A toothed belt turns a robot's tool shaft through this pulley, which sits on the spline nut. Datum: the nut's upper end face, z up.

The nut's end is Ø32 with six M3 threads on Ø25, 6.5 mm of engagement, and a 16 mm shaft runs through. Screw heads of the nut's bearing stand round it up to z = −3, from radius 22.2 outward. Another pulley turns above z = +19.

The belt is 3GT, 15 mm wide, 116 teeth, at z = 0.5 to 15.5. Its other pulley has 16 teeth, 117.6 mm away, and guides the belt on both sides. Peak pull 400 N.

A tower wall surrounds the pulley over more than half a turn at radius 29.4. The belt is endless, 2.3 mm thick, and is dropped in from above after the pulley is fitted.

Yearly need: 4,000.

Belt length and distance fix 57 teeth, 53.7 mm over the tips. Toothed 6061 bar has the grooves already, so the pulley is only turned and drilled.

The belt decides the flanges. Between tips and tower there are 2.6 mm at the belt's lower edge, enough for a belt of 2.3. An upper flange of 57 mm would leave about 1 mm. So there is a seat for a staked flange below only, and above the teeth end in a lead-in. The other pulley guides the belt.

The peak torque is 400 N × 27.2 mm = 10.9 N m. On the Ø25 circle that is 145 N for each of six M3 screws, which friction carries. Their heads are sunk 9.5 mm, so that 7.5 mm is gripped and an M3 × 14 reaches 6.5 mm into the nut.

A neck of Ø36.5, narrower than the ring of screw heads, reaches down to the level of their tops and gives the pilot on the nut 3 mm of depth. The 17 mm bore clears the shaft.

CAD program (build123d, mm):

```python
"""Spline pulley. z = 0 is the lower face of its flange, 1 mm below the nut's upper end face."""

import functools
import math
from typing import NamedTuple
from build123d import *

UP, DOWN = (0, 0, 1), (0, 0, -1)
CLEARANCE = {3: 3.4, 4: 4.5, 8: 9}
DRILL_POINT = 140
LEAD_IN = 0.4


class Holes(NamedTuple):
    """A pattern of like holes: their mouths, and the way into the metal."""

    name: str
    spots: list
    way: tuple
    d: float
    depth: float
    blind: bool = False
    tap: float = 0
    thread: float = 0
    counterbore: tuple = ()
    countersink: float = 0
    reamed: bool = False


def ring(radius, angles, z, centre=(0, 0)):
    return [(centre[0] + radius * math.cos(math.radians(a)), centre[1] + radius * math.sin(math.radians(a)), z) for a in angles]


def evenly(count, start=0):
    return [start + 360 * k / count for k in range(count)]


def lean(height, degrees):
    return height * math.tan(math.radians(degrees))


def clear(name, size, spots, way, depth, **more):
    return Holes(name, spots, way, CLEARANCE[size], depth, **more)


SHAFT_D = 16
NUT_END = 32
PULLEY_SCREWS = evenly(6)
PULLEY_CIRCLE = 25
BELT_PITCH = 3
PITCH_LINE = 0.38
TOOTH_DEPTH, TOOTH_NOSE_R, TOOTH_FLANK_R, TOOTH_ROOT_R, TOOTH_PLAY = 1.14, 0.85, 1.52, 0.25, 0.03  # the 3GT tooth, and its play in a pulley's groove


class Pulley(NamedTuple):
    teeth: int

    @property
    def pitch_r(self):
        return self.teeth * BELT_PITCH / math.tau

    @property
    def tip_r(self):
        return round(self.pitch_r - PITCH_LINE, 2)

    @property
    def clear_r(self):
        """A radius outside the teeth, which the lathe leaves as the bar has them."""
        return self.tip_r + 0.3


class Belt(NamedTuple):
    """An endless belt on two pulleys; low is the height of its lower edge above the underside of the robot's base."""

    small: Pulley
    large: Pulley
    teeth: int
    width: float
    low: float

    @property
    def span(self):
        free = self.teeth * BELT_PITCH - math.pi * (self.small.pitch_r + self.large.pitch_r)
        return (free + math.sqrt(free**2 - 8 * (self.large.pitch_r - self.small.pitch_r) ** 2)) / 4


LIFT_BELT = Belt(Pulley(36), Pulley(44), 81, 9, 258.5)
MOTOR_BELT = Belt(Pulley(20), Pulley(64), 75, 9, 284.5)
ROLL_BELT = Belt(Pulley(16), Pulley(57), 116, 15, 238.5)
RIM_T = 1
RIM_CHAMFER = 0.35
SPLINE_RIM = (48, 57)
NUT_PILOT = 3


def turned(profile):
    """The solid of an (r, z) outline about Z."""
    with BuildPart() as part:
        with BuildSketch(Plane.XZ):
            with BuildLine():
                Polyline(*profile, close=True)
            make_face()
        revolve(axis=Axis.Z)
    return part.part


def broken(outline, size=LEAD_IN):
    """An (r, z) outline in which each corner marked "c" is chamfered."""
    out = []
    for k, (r, z, *mark) in enumerate(outline):
        for other in (outline[k - 1], outline[(k + 1) % len(outline)]) if mark else ():
            step = size / math.hypot(other[0] - r, other[1] - z)
            out.append((r + (other[0] - r) * step, z + (other[1] - z) * step))
        out += [] if mark else [(r, z)]
    return out


def drill(*patterns):
    """Cuts patterns of holes into the piece that is being built."""
    for holes in patterns:
        r, over = (holes.tap or holes.d) / 2, 0 if holes.blind else 0.3
        outline = [(0, -0.3), (r, -0.3)]
        if holes.counterbore:
            seat_d, seat = holes.counterbore
            outline = [(0, -0.3), (seat_d / 2, -0.3), (seat_d / 2, seat), (r, seat)]
        if holes.countersink:
            mouth = outline[1][0]
            outline[1:2] = [(holes.countersink / 2 + 0.3, -0.3), (mouth, holes.countersink / 2 - mouth)]
        if holes.blind and holes.tap:
            outline += [(r, holes.thread), (holes.d / 2, holes.thread)]
            r = holes.d / 2
        outline += [(r, holes.depth + over), (0, holes.depth + over + holes.blind * lean(r, 90 - DRILL_POINT / 2))]
        tool = turned(outline)
        add([Plane(spot, z_dir=holes.way).location * tool for spot in holes.spots], mode=Mode.SUBTRACT)


@functools.cache
def pulley_bar(pulley):
    """The section of 3GT pulley bar: each groove is a round bottom between two flank arcs, rounded over into the lands."""
    nose, flank, sunk = TOOTH_NOSE_R + TOOTH_PLAY, TOOTH_FLANK_R + TOOTH_PLAY, TOOTH_DEPTH - TOOTH_NOSE_R
    aside = math.sqrt((flank - nose) ** 2 - sunk**2)
    turn = math.degrees(math.atan2(sunk, aside))
    with BuildSketch() as groove:
        with BuildLine():
            CenterArc((-sunk, 0), nose, 90 + turn, 180 - 2 * turn)
            left, right = CenterArc((0, -aside), flank, 90, turn), CenterArc((0, aside), flank, -90, -turn)
            Polyline(left @ 0, left @ 0 + (1, 0), right @ 0 + (1, 0), right @ 0)
        make_face()
    with BuildSketch() as section:
        Circle(pulley.tip_r)
        with PolarLocations(pulley.tip_r, pulley.teeth):
            add(groove.sketch, mode=Mode.SUBTRACT)
        fillet([v for v in section.vertices() if math.hypot(v.X, v.Y) > pulley.tip_r - 0.01], TOOTH_ROOT_R)
    return section.sketch


def cut_pulley(outline, pulley, *holes):
    """A length of pulley bar, turned to an outline and drilled."""
    low, high = min(z for _, z in outline), max(z for _, z in outline)
    with BuildPart() as part:
        extrude(Pos(0, 0, low - 1) * pulley_bar(pulley), high - low + 2, UP)
        add(turned(outline), mode=Mode.INTERSECT)
        drill(*holes)
    return part.part


def rimmed(belt, pulley, rim):
    """The outside of a flanged pulley, from z = 0: a step for each flange, the teeth between them."""
    step, top = rim[0] / 2, belt.width + 1 + RIM_T
    return [(step, 0), (step, RIM_T), (pulley.clear_r, RIM_T), (pulley.clear_r, top), (step, top), (step, top + RIM_T)]


def pulley_length(belt):
    return belt.width + 1 + 2 * RIM_T


PULLEY_BORE, PULLEY_GRIP, PULLEY_NECK, NUT_SUNK = SHAFT_D + 1, 7.5, 36.5, 1  # the neck carries the pilot on the nut's end
ROLL_TOP, LIFT_TOP, IDLER_TOP = (pulley_length(belt) for belt in (ROLL_BELT, LIFT_BELT, MOTOR_BELT))
NECK_LENGTH = NUT_PILOT - NUT_SUNK
SPLINE_PULLEY = broken([(PULLEY_NECK / 2, -NECK_LENGTH, "c"), (PULLEY_NECK / 2, 0), *rimmed(ROLL_BELT, ROLL_BELT.large, SPLINE_RIM)[:-2], (ROLL_BELT.large.clear_r - RIM_T, ROLL_TOP),
                        (PULLEY_BORE / 2, ROLL_TOP, "c"), (PULLEY_BORE / 2, NUT_SUNK), (NUT_END / 2, NUT_SUNK), (NUT_END / 2, -NECK_LENGTH, "c")])
SPLINE_PULLEY_HOLES = clear("spline nut", 3, ring(PULLEY_CIRCLE / 2, PULLEY_SCREWS, ROLL_TOP), DOWN, ROLL_TOP - NUT_SUNK, counterbore=(6, ROLL_TOP - NUT_SUNK - PULLEY_GRIP))


def spline_pulley_blank():
    return cut_pulley(SPLINE_PULLEY, ROLL_BELT.large, SPLINE_PULLEY_HOLES)


blank = spline_pulley_blank()
belt = ROLL_BELT
rim = SPLINE_RIM
flanges = 1

r = rim[0] / 2
with BuildPart() as part:
    add(blank)
    for end, inward in ((0, RIM_CHAMFER), (pulley_length(belt), -RIM_CHAMFER))[:flanges]:
        add(turned([(r - 0.5, end), (r + RIM_CHAMFER, end), (r, end + inward), (r - 0.5, end + inward)]))

result = part.part
```
